- Houses the stop and reset buttons on the back of a robot's column, at hand height.
- Datum: centre of the face against the column; x sideways, y up, z away from the column.
- Column: its corner is at x = 0 and its face runs towards +x. A slot at x = 19.05 takes M5 nuts at y = ±22.
- Lid: 60 × 100 mm, 4 mm thick, with screws at (±24, ±44).
- Buttons: 22 mm barrels at y = −16 and y = 28, reaching 24 mm below the lid's underside, with wires behind them.
- A 5.5 mm cable comes from below through an M16 gland; its nut is 22 mm across flats and 5 mm thick.
- Load: a hand striking the stop button.
- Dry laboratory; ten a year.

A blow on the stop button has to pass into the column, so the floor is the strong wall: 4 mm, against 2.5 mm at the sides. Two 5.5 mm holes over the slot take the M5 screws, which are reached before the lid goes on.

The box is 40 mm deep. The barrels end 12 mm above the floor, which leaves room for the contacts' wires and the M5 heads.

The gland's 16.4 mm hole is in the lower wall, 22 mm up. Its nut is 25.4 mm across corners and so clears the floor by about 5 mm.

Four 8.5 mm posts stand in the corners, merged with the walls, with 2.3 mm pilots for thread-forming screws. The pilots run right through, which also lets powder out. PA12 printed from powder makes the whole box in one piece without a mould.

The model, in CadQuery:

```python
"""Stop box."""

import cadquery as cq

BOTH = (-1, 1)


def corners(x, y):
    return [(i * x, j * y) for i in BOTH for j in BOTH]


M5_CLEAR = 5.5
TAPPING_PILOT = 2.3
COLUMN = 76.2
SLOT_AT = COLUMN / 4
HUB_ROUND = 6
HUB_POST = 8.5
BOX_WALL = 2.5
BOX_TOP = 4
STOP_BOX = (60, 100, 40)
STOP_SCREWS = corners(24, 44)
STOP_MOUNTS = [(SLOT_AT, -22), (SLOT_AT, 22)]
STOP_CABLE_HIGH = 22
GLAND = 16

wide, long, high = STOP_BOX

cavity = (
    cq.Workplane("XY", origin=(0, 0, BOX_TOP))
    .rect(wide - 2 * BOX_WALL, long - 2 * BOX_WALL)
    .extrude(high)
    .edges("|Z")
    .fillet(HUB_ROUND - BOX_WALL)
)
posts = cq.Workplane("XY").pushPoints(STOP_SCREWS).circle(HUB_POST / 2).extrude(high)
panel_hole = (
    cq.Workplane("XZ", origin=(0, -long / 2, STOP_CABLE_HIGH))
    .circle((GLAND + 0.4) / 2)
    .extrude(-BOX_WALL)
)

result = (
    cq.Workplane("XY")
    .rect(wide, long)
    .extrude(high)
    .edges("|Z")
    .fillet(HUB_ROUND)
    .cut(cavity)
    .union(posts)
    .copyWorkplane(cq.Workplane("XY", origin=(0, 0, high)))
    .pushPoints(STOP_SCREWS)
    .hole(TAPPING_PILOT)
    .copyWorkplane(cq.Workplane("XY", origin=(0, 0, high)))
    .pushPoints(STOP_MOUNTS)
    .hole(M5_CLEAR)
    .cut(panel_hole)
)
```
